The face of a panel instrument is a thin film over a moulded frame. This layer joins the two, and 50,000 are needed a year. Positions in mm from the middle of the front, x to the right and y up.

- It lies in a recess of 93.4 x 45.4.
- Four keys, 7 x 7, stand 0.3 proud of the frame at x -34, 12, 23 and 34, y -10.5. Each hangs on a link that runs down to y -20.5 in an opening 9 wide, and is sunk 0.8 below the frame's face.
- Nothing may stick to a key, and the film must bend easily above it.
- Light must pass from digit blocks of 52.2 x 19 at (-3, 6.2) and 32.1 x 14 at (-11.5, -11.3), and from oval lamps of 5.2 x 3.8 at x ±34, y 10.2 and 5, and at (-34, -0.2).
- The frame has a moulding window at the left, x -45.3 to -37.4 and y -4.7 to 4.7, which the face must cover.
- Dust must not get in at the edge.

Double-sided tape bonds film and frame in one step: a polyester carrier with acrylic adhesive, die-cut to 93 x 45 mm. At 0.3 mm it is as thick as the keys stand proud, so the film lies flat across them.

Cutting a small hole round each key would leave the film short and stiff there. I clear one field of 86 x 19 mm instead, which takes in all four keys and the lower digits. The film can then bend over a long span, and no adhesive comes near a key. The links' lower ends do pass under the tape, but they are sunk clear of it.

A border 3.5 mm wide remains at the sides and the bottom and closes the edge against dust. Not all of it lies on the frame: below each key 22.5 - 20.5 = 2 mm bonds, and beside the window at the left only 46.5 - 45.3 = 1.2 mm. The bond is still unbroken all round, but that strip is its weak spot, so the film must be pressed down firmly there. The upper digits have an opening of 53 x 19.8 mm, which runs into the key field. The lamps have ovals of 5.6 x 4.2 mm, 1 mm apart; the lowest joins the field.

CAD program (CadQuery, mm):

```python
"""Overlay spacer. Double-sided tape that bonds the film to the bezel. It is cut away round the keys, so that nothing sticks to them."""

import cadquery as cq

FRONT_W = 96
FRONT_H = 48
FRONT_R = 1.2
PLAY = 0.2
RIM_W = 1.3
FILM_R = 0.5
SPACER_T = 0.3
DIGITS = 4
PV_X = -3
PV_Z = 6.2
PV_PITCH = 13.2
SV_X = -11.5
SV_Z = -11.3
SV_PITCH = 8.2
PV_BODY = (12.6, 19, 8)
SV_BODY = (7.5, 14, 7.2)
LAMP_X = 34
LAMP_Z = 10.2
LAMP_PITCH = 5.2
KEY_FIELD = (86, 19)  # the film lies free here; with link and switch, a key takes about 3 N over 0.4
LED_W = 5.2
LED_H = 3.8
OVERLAY = (FRONT_W - 2 * (RIM_W + PLAY), FRONT_H - 2 * (RIM_W + PLAY), FILM_R)
LAMPS = [(x, LAMP_Z - i * LAMP_PITCH) for x, count in ((-LAMP_X, 3), (LAMP_X, 2)) for i in range(count)]


def display_openings():
    return (
        cq.Workplane("XY")
        .moveTo(PV_X, PV_Z)
        .rect(DIGITS * PV_PITCH + PLAY, PV_BODY[1] + 4 * PLAY)
        .extrude(SPACER_T)
        .moveTo(SV_X, SV_Z + 2 * PLAY)
        .rect(DIGITS * SV_PITCH + PLAY, SV_BODY[1] + 8 * PLAY)
        .extrude(SPACER_T)
        .pushPoints(LAMPS)
        .ellipse(LED_W / 2 + PLAY, LED_H / 2 + PLAY)
        .extrude(SPACER_T)
    )


key_field = (
    cq.Workplane("XY", origin=(0, -KEY_FIELD[1] / 2, 0))
    .rect(*KEY_FIELD)
    .extrude(SPACER_T)
    .edges("|Z")
    .fillet(FRONT_R)
)

spacer = (
    cq.Workplane("XY")
    .rect(OVERLAY[0], OVERLAY[1])
    .extrude(SPACER_T)
    .edges("|Z")
    .fillet(OVERLAY[2])
    .cut(display_openings())
    .cut(key_field)
)

result = spacer
```
